This is the outboard half of the housing for a robot's right-hand gear motor. From the wheel axis at the seam (x aft, y up, z outboard, mm), it supports an 8 mm output shaft with its shoulder at z 11.5, and three 2 mm gear pins ending at z 10.4, at (-22.4, 2), (-14.5, -4.9) and (-12.4, 5.4). It encloses a 21.8 mm output gear, half of a motor 20 high and 15 wide from x -36 to -61 about y 2, a fuse on it up to z 10.3, and a socket for a 3.5 mm plug entering from the front at y 4. The inboard half brings 2.2 mm screws, and sockets 4.86 wide and 1.2 deep, at (-69.2, -3.4) and (10.3, ±10.3); the first is a slot, 0.4 longer along x. The chassis' face is at z 3.9, its pin holes at y 20.5, x -64, -48, -8 and 0; the wheel hub begins at z 15.6. Stall torque is 0.14 N m; 20,000 a year.

Everything inside is laid in from the seam, so I mould a 1.6 mm ABS shell that opens along z, with seats that draw the same way. I leave it to the other half to grip the gear pins. Here their holes are slightly larger and countersunk, so that this half slides over all three.

The screw bosses are 4.8 mm across and run 1.2 mm past the seam into the sockets, so they locate the halves as well as hold them.

A round drum reaches z 15.5, 0.1 mm short of the hub, and gives the shaft a bore of 8.2 mm, 3.85 mm long. The nose is shallower, with a bulge over the fuse.

Two short beams stand on top, 0.2 mm from the chassis, with three holes in front and two at the rear. Over the 64 mm between the end pins, a stalled wheel loads each with only 140 / 64 = 2.2 N.

The part in build123d (millimetres):

```python
"""Right outer case."""

import math
from functools import cache
from build123d import *

PITCH = 8
BEAM = 7.8
HALF = BEAM / 2
HOLE_D = 4.84
SEAT_D, SEAT_DEEP = 6.2, 0.8
DRAFT, HOLE_DRAFT = 0.6, 0.5
WALL, RIB = 1.6, 1.2
CORNER_R, ROOT_R = WALL / 2, WALL / 4  # inside corners between walls, and at the roots of ribs
PILOT_D = 1.7
BOSS_D = 4.8
POST_D = 7.4
DECK_Z = 50
CHASSIS_Z = DECK_Z - PITCH / 2
AXLE_Y = 78
TYRE_D = 51
AXLE_Z = TYRE_D / 2
PEG_Y = (14, 30)
MOTOR_PIN_Y = (AXLE_Y - PITCH, AXLE_Y)
NOSE_X, NOSE_Y, NOSE_HALF, NOSE_R = (-76, -5), (-11, 15.3), 12, 7
CHIN_Y, CHIN_BACK, NOSE_HOLE_D = -2.5, 2, 2.6
GEARBOX_X, GEARBOX_HALF, GEARBOX_Z, GEARBOX_R = (-28, 15.5), 15.5, 8, 5.2
DRUM_D, DRUM_Z = 30.4, 15.5
BULGE_X, BULGE_Y, BULGE_Z = (-62, -32), (-4.5, 6.5), 15
LUG_Y = CHASSIS_Z - AXLE_Z
DRIVE_SOCKET_Y = 4
NOSE_HOLES = [(-69.2, -3.4), (-69.2, 10)]
CASE_SCREWS = [NOSE_HOLES[0], (10.3, 10.3), (10.3, -10.3)]
SPIGOT_LONG = 1.2
SPIGOT_ENTRY = 0.3
GEAR_PIN_PRESS = 0.03
GEAR_PIN_GRIP = 4
FUSE_THICK = 2.8
FUSE_LEAD_X = 2.5
CAN = (20, 15, 25)
CAN_X = -36
CAN_Y = 2
JOURNAL_D, JOURNAL_PLAY, GEAR_PIN_D, GEAR_PIN_Z, GEAR_BOSS_D = 8, 0.2, 2, (-9.6, 10.4), 4.2
MODULE = 0.5
SMALL_TEETH = 12
LARGE_TEETH = 30
OUTPUT_TEETH = 42
CROWN_AT, CLUSTER_ANGLE = (-22.4, CAN_Y), -41
CROWN_Z = (-4.6, -3.2, -2.15)
CROWN_TOP = 0.8
CLUSTER_Z = (-1.6, 1.3)
CLUSTER_LONG = 7.2
END_PLAY = 0.15
DRIVE_SOCKET = (7, 10, 9.5)
DRIVE_AXIS = 6
BARREL_D = 3.5


def oblong(x0, x1, y0, y1, radius=0):
    with BuildSketch() as outline:
        with Locations(((x0 + x1) / 2, (y0 + y1) / 2)):
            Rectangle(abs(x1 - x0), abs(y1 - y0))
        if radius:
            fillet(outline.vertices(), radius)
    return outline.sketch


def centred(width, length, radius=0, at=(0, 0)):
    return oblong(at[0] - width / 2, at[0] + width / 2, at[1] - length / 2, at[1] + length / 2, radius)


def disc(diameter, at=(0, 0)):
    with BuildSketch() as outline:
        with Locations(at):
            Circle(diameter / 2)
    return outline.sketch


def polygon(points, radii=()):
    """A closed outline; radii pairs a corner with its radius."""
    with BuildSketch() as outline:
        with BuildLine():
            Polyline(*points, close=True)
        make_face()
        for corner, radius in radii:
            fillet(outline.vertices().sort_by_distance(corner)[0], radius)
    return outline.sketch


def prism(outline, z0, z1, plane=Plane.XY):
    with BuildPart() as solid:
        extrude(plane.offset(z0) * outline, amount=z1 - z0, dir=plane.z_dir)
    return solid.part


def taper(outline, z0, z1, angle=DRAFT, plane=Plane.XY):
    """The outline, true at z0, carried to z1 with draft: it narrows on the way, or widens if the angle is negative."""
    way = plane.z_dir * math.copysign(1, z1 - z0)
    with BuildPart() as solid:
        extrude(plane.offset(z0) * outline, amount=abs(z1 - z0), dir=way)
        draft([face for face in solid.faces() if abs(face.normal_at().dot(way)) < 0.5], Plane(plane.offset(z0).origin, z_dir=way), angle)
    return solid.part


def round_end(solid, way, radius=CORNER_R):
    """The solid with the edges round its top (1) or its bottom (-1) rounded."""
    with BuildPart() as rounded:
        add(solid)
        fillet(rounded.edges().group_by(Axis.Z)[-1 if way > 0 else 0], radius)
    return rounded.part


def countersink(diameter, z, way, size, at=(0, 0)):
    """The lead-in chamfer of a bore that opens at z, looking up (1) or down (-1)."""
    r = diameter / 2
    return Pos(at) * turned([(0, z), (r + size, z), (r - size, z - way * 2 * size), (0, z - way * 2 * size)])


def rod(diameter, z0, z1, at=(0, 0)):
    return prism(disc(diameter, at), z0, z1)


def turned(profile, radii=()):
    """A solid about Z from its half section (r, z)."""
    with BuildPart() as solid:
        revolve(Plane.XZ * polygon(profile, radii), Axis.Z)
    return solid.part


def pilot(mouth, floor, at):
    """The hole that a screw forms its thread in."""
    return taper(disc(PILOT_D + 0.06, at), mouth, floor)


def polar(radius, degrees, about=(0, 0)):
    return about[0] + radius * math.cos(math.radians(degrees)), about[1] + radius * math.sin(math.radians(degrees))


SLOPE = math.tan(math.radians(DRAFT))
SEAT_FLOOR = HALF - SEAT_DEEP


@cache
def pin_hole(low=-HALF, high=HALF):
    """A pin's hole along Z, cored from both ends, with a seat at each for the pin's collar or lip."""
    waist, mouth, seat = HOLE_D / 2, HOLE_D / 2 + SEAT_FLOOR * math.tan(math.radians(HOLE_DRAFT)), SEAT_D / 2
    end = lambda z, way: [(mouth, way * SEAT_FLOOR), (seat, way * SEAT_FLOOR), (seat + (abs(z) - SEAT_FLOOR) * SLOPE, z), (0, z)]
    return turned([*reversed(end(low, -1)), (waist, 0), *end(high, 1)])


OUTPUT_SHOULDERS = (-NOSE_HALF + 3.5, DRUM_Z - 4)


def gear_centres():
    """Crown, first and second cluster, in the case; the output gear stands at its origin."""
    step, last = MODULE * (SMALL_TEETH + LARGE_TEETH) / 2, MODULE * (SMALL_TEETH + OUTPUT_TEETH) / 2
    first = polar(step, CLUSTER_ANGLE, CROWN_AT)
    far = math.hypot(*first)
    swing = math.acos((far**2 + last**2 - step**2) / (2 * far * last))
    return [CROWN_AT, first, polar(last, math.degrees(math.atan2(first[1], first[0]) - swing))]


GEARS_AT = gear_centres()
GEAR_SPANS = [(CROWN_Z[0], CROWN_TOP), *[(z, z + CLUSTER_LONG) for z in CLUSTER_Z]]


def crease(edge):
    """Whether an edge of the nose is the one that its chin starts at."""
    return abs(edge.center().Y - CHIN_Y) < 0.5 and edge.bounding_box().size.Z > NOSE_R


@cache
def case_body(side, inset=0):
    """The case on one side of its seam (1 outboard, -1 inboard), or the room in it."""
    with BuildPart() as body:
        add(taper(oblong(NOSE_X[0] + inset, NOSE_X[1] - inset, NOSE_Y[0] + inset, NOSE_Y[1] - inset), 0, side * (NOSE_HALF - inset)))
        fillet(body.edges().filter_by(Axis.X).group_by(Axis.Z)[-1 if side > 0 else 0], NOSE_R - inset)
        front = NOSE_X[0] + inset
        chin = polygon([(front - CHIN_BACK, 2 * CHIN_Y - NOSE_Y[0]), (front + 2 * CHIN_BACK, 2 * NOSE_Y[0] - CHIN_Y), (front - CHIN_BACK, 2 * NOSE_Y[0] - CHIN_Y)])
        add(taper(chin, 0, side * DRUM_Z, -DRAFT), mode=Mode.SUBTRACT)
        fillet([edge for edge in body.edges() if edge.center().X < front + 2 * CHIN_BACK and abs(edge.center().Z) > 0.1 and not crease(edge)], CORNER_R if inset else 1.8)
        gearbox = oblong(GEARBOX_X[0] + inset, GEARBOX_X[1] - inset, inset - GEARBOX_HALF, GEARBOX_HALF - inset, GEARBOX_R - inset)
        lumps = [taper(gearbox, 0, GEARBOX_Z - inset if side > 0 else inset - NOSE_HALF)]
        if side > 0:
            lumps += [taper(disc(DRUM_D - 2 * inset), 4, DRUM_Z - inset)]
            lumps += [taper(oblong(BULGE_X[0] + inset, BULGE_X[1] - inset, BULGE_Y[0] + inset, BULGE_Y[1] - inset, 1.5), 6, BULGE_Z - inset, 2)]
        add([round_end(lump, side) for lump in lumps])
    return body.part


def can_section(play=0):
    with BuildSketch() as outline:
        Circle(CAN[0] / 2 + play)
        Rectangle(2 * CAN[0], CAN[1] + 2 * play, mode=Mode.INTERSECT)
    return outline.sketch


DRIVE_SOCKET_X = NOSE_X[0] + WALL + 0.15
CAN_REAR = CAN_X - CAN[2]


def gear_pin_hole(side, at, mouth):
    """The inner half grips a gear's pin and holds it upright; the outer half's hole is countersunk and slides over it."""
    floor = GEAR_PIN_Z[side > 0] + (side > 0) * 0.2
    with BuildPart() as hole:
        if side > 0:
            add([taper(disc(GEAR_PIN_D + 0.06, at), floor, mouth, -DRAFT), countersink(GEAR_PIN_D + 0.2, mouth, -1, 0.4, at)])
        else:
            seat = disc(GEAR_PIN_D - GEAR_PIN_PRESS, at)
            add([prism(seat, floor, floor + GEAR_PIN_GRIP), taper(seat, floor + GEAR_PIN_GRIP, mouth, -DRAFT), countersink(GEAR_PIN_D, mouth, 1, 0.3, at)])
    return hole.part


def case_half(side):
    """A shell with the seats of motor, socket, gear pins and output shaft."""
    deep, base = side * DRUM_Z, DRIVE_SOCKET_Y + DRIVE_AXIS
    ends = [span[side > 0] + side * END_PLAY for span in GEAR_SPANS]
    bulkhead, *cradles = [taper(oblong(x, x + RIB, NOSE_Y[0], NOSE_Y[1]), 0, deep, -DRAFT) for x in (CAN_X + 0.1, CAN_X - 7, CAN_REAR + 4)]
    with BuildPart() as fittings:
        add(cradles)
        add(taper(oblong(CAN_REAR - 3.2, CAN_REAR - 2.1, -1, 7), 0, deep, -DRAFT))
        add(taper(oblong(DRIVE_SOCKET_X + 6, DRIVE_SOCKET_X + 6 + RIB, -3, 11.4), 0, deep, -DRAFT))
        add([taper(disc(GEAR_BOSS_D, at), end, deep, -DRAFT) for at, end in zip(GEARS_AT, ends)])
        add(taper(disc(JOURNAL_D + 2 * WALL), OUTPUT_SHOULDERS[side > 0] + side * END_PLAY, deep, -DRAFT))
        size = BOSS_D if side > 0 else POST_D
        add(taper(disc(size, CASE_SCREWS[0]), 0, deep, -DRAFT))
        for x, y in CASE_SCREWS[1:]:
            add(taper(oblong(x - size / 2, x + 6, y - math.copysign(size / 2, y), y + math.copysign(6, y), size / 2), 0, deep, -DRAFT))
        add(case_body(side, WALL / 2) + prism(centred(GEAR_BOSS_D + 1, GEAR_BOSS_D + 1, 0, GEARS_AT[2]), -2, 2), mode=Mode.INTERSECT)  # the inner half's last boss crosses the seam
    along = Plane((0, CAN_Y, 0), x_dir=(0, 1, 0), z_dir=(1, 0, 0))
    with BuildPart() as half:
        add(case_body(side))
        add(case_body(side, WALL), mode=Mode.SUBTRACT)
        add(bulkhead & case_body(side, WALL / 2))
        fillet([root for root in half.edges(Select.NEW) if 0.1 < abs(root.center().Z) < NOSE_HALF - WALL + 0.1], ROOT_R)
        add(fittings.part)
        add([
            prism(can_section(0.05), CAN_REAR, CAN_X, along),
            prism(disc(6.1), CAN_X - 1, CAN_X + 2, along),
            taper(oblong(DRIVE_SOCKET_X + 4.5, DRIVE_SOCKET_X + 8.5, base - DRIVE_SOCKET[2] - 0.1, base + 0.1), 0, side * (DRIVE_SOCKET[0] / 2 + 0.05)),
            prism(disc(BARREL_D + 0.6, (DRIVE_SOCKET_Y, 0)), NOSE_X[0] - 1, DRIVE_SOCKET_X + 1, Plane.YZ),
            taper(centred(4 * RIB, 2 * FUSE_LEAD_X + 2, 0, (CAN_REAR + 4, CAN_Y)), side * (CAN[1] / 2 + FUSE_THICK - 0.4), 0, -DRAFT),  # for the fuse's leads
            rod(JOURNAL_D + JOURNAL_PLAY, -DRUM_Z, DRUM_Z),
            countersink(JOURNAL_D + JOURNAL_PLAY, OUTPUT_SHOULDERS[side > 0] + side * END_PLAY, -side, 0.3),
            *[gear_pin_hole(side, at, end) for at, end in zip(GEARS_AT, ends)],
        ], mode=Mode.SUBTRACT)
    return half.part


LUG_Z = (PITCH - HALF, PITCH + HALF)
LUGS = [(range(first - AXLE_Y, last - AXLE_Y + 1, PITCH), top) for (first, last), top in ((PEG_Y, NOSE_Y[1]), (MOTOR_PIN_Y, GEARBOX_HALF))]


def motor_lug(holes, top):
    """A short beam that stands on the outer half, beside the chassis."""
    first, last = holes[0] - HALF, holes[-1] + HALF
    with BuildPart() as lug:
        add(taper(oblong(first, last, 9, LUG_Y + HALF), *LUG_Z))
        fillet([edge for edge in lug.edges() if edge.center().Y > LUG_Y and abs(edge.center().Z - PITCH) < 1], 2)
        for x in holes:
            add(taper(oblong(x - 2.6, x + 2.6, 6, LUG_Y - HALF), PITCH, LUG_Z[1], -DRAFT), mode=Mode.SUBTRACT)
            with Locations((x, LUG_Y, PITCH)):
                add(pin_hole(), mode=Mode.SUBTRACT)
        add(taper(oblong(first, last, top - 1, top + 0.5), LUG_Z[0], 0))
        add(case_body(1, WALL / 2), mode=Mode.SUBTRACT)
    return lug.part


def nose_holes():
    """The lower one cores out a screw's boss; the upper one airs the motor."""
    with BuildPart() as holes:
        add([taper(disc(NOSE_HOLE_D, at), NOSE_HALF, floor) for at, floor in zip(NOSE_HOLES, (6.5, 8))])
    return holes.part


@cache
def make_right_outer_case():
    with BuildPart() as spigot:  # each screw's boss reaches into the inner half and locates it
        add(taper(disc(BOSS_D), 0, -SPIGOT_LONG))
        chamfer(spigot.edges().sort_by(Axis.Z)[0], SPIGOT_ENTRY)
    with BuildPart() as case:
        add(case_half(1))
        add([motor_lug(*lug) for lug in LUGS])
        with Locations(*CASE_SCREWS):
            add(spigot.part)
        add([nose_holes(), *[pilot(-SPIGOT_LONG, 6 - SPIGOT_LONG, at) for at in CASE_SCREWS]], mode=Mode.SUBTRACT)
    return case.part


result = make_right_outer_case()
```
